An all-round camera looks up at a mirror inside a clear tube, 74 mm outside and 68 mm inside. We need the piece that closes the tube's top and carries the mirror, six a year. The mirror is 66 mm across, with a flat back and an M4 thread 7.5 mm deep in its centre; its back must lie level with the tube's end and its axis on the tube's. A 2 mm disc, pulled down by three rods outside the tube, rests on the piece and has to be centred by it through a 14.3 mm hole. The mirror's highest line of sight leaves the tube 5 mm below its end, rising at 8 degrees, and must stay free. No stray light should come from above.

Everything here shares one axis, so the cap is turned from 6061. Its recess and centre hole are cut in one chucking, which makes them true to each other.

The recess is 74.6 mm across, 0.6 mm over the tube, with a small lead-in. It is 3 mm deep: the rim holds the tube sideways, yet its outer edge stays 1.7 mm above the highest line of sight. The recess floor rests on the tube's end, and the mirror's back is drawn against the same floor, so the two are level without any adjustment.

A 14 mm boss on top centres the disc. It is 2 mm high, flush with the disc, and is countersunk for an M4 screw, which passes 12 mm of metal; 18 mm of screw leaves 6 mm in the mirror. The outside is 78 mm, for a rim of 1.7 mm, and the body is 13 mm high. Black anodising keeps it from shining into the picture.

The model, in CadQuery:

```python
"""Mirror cap."""

import cadquery as cq

CLEAR = {2.5: 2.9, 3: 3.4, 4: 4.5, 5: 5.5}  # ISO 273 medium
SUNK_HEAD = 2.24  # ISO 10642: head over thread diameter
SHEET = 2
LEAD_IN = 0.5
TUBE_D = 74
TUBE_PLAY = 0.6
HOOD_D, HOOD_T, HOOD_RECESS, HOOD_BOSS = 78, 13, 3, 14


def countersunk(part, d):
    """For an ISO 10642 screw."""
    return part.faces(">Z").workplane().cskHole(CLEAR[d], SUNK_HEAD * d, 90)


def seat(part, d, depth):
    """A bore with a lead-in."""
    return (
        part.faces("<Z").workplane().circle(d / 2).cutBlind(-depth)
        .faces("<Z").edges(cq.selectors.RadiusNthSelector(0)).chamfer(LEAD_IN)
    )


cap = (
    cq.Workplane("XY")
    .circle(HOOD_D / 2).extrude(HOOD_T)
    .faces(">Z").edges().chamfer(LEAD_IN)
    .faces(">Z").workplane().circle(HOOD_BOSS / 2).extrude(SHEET)  # centres the top disc
    .faces(">Z").edges().chamfer(LEAD_IN)
)
cap = seat(cap, TUBE_D + TUBE_PLAY, HOOD_RECESS)
cap = countersunk(cap, 4)

result = cap
```
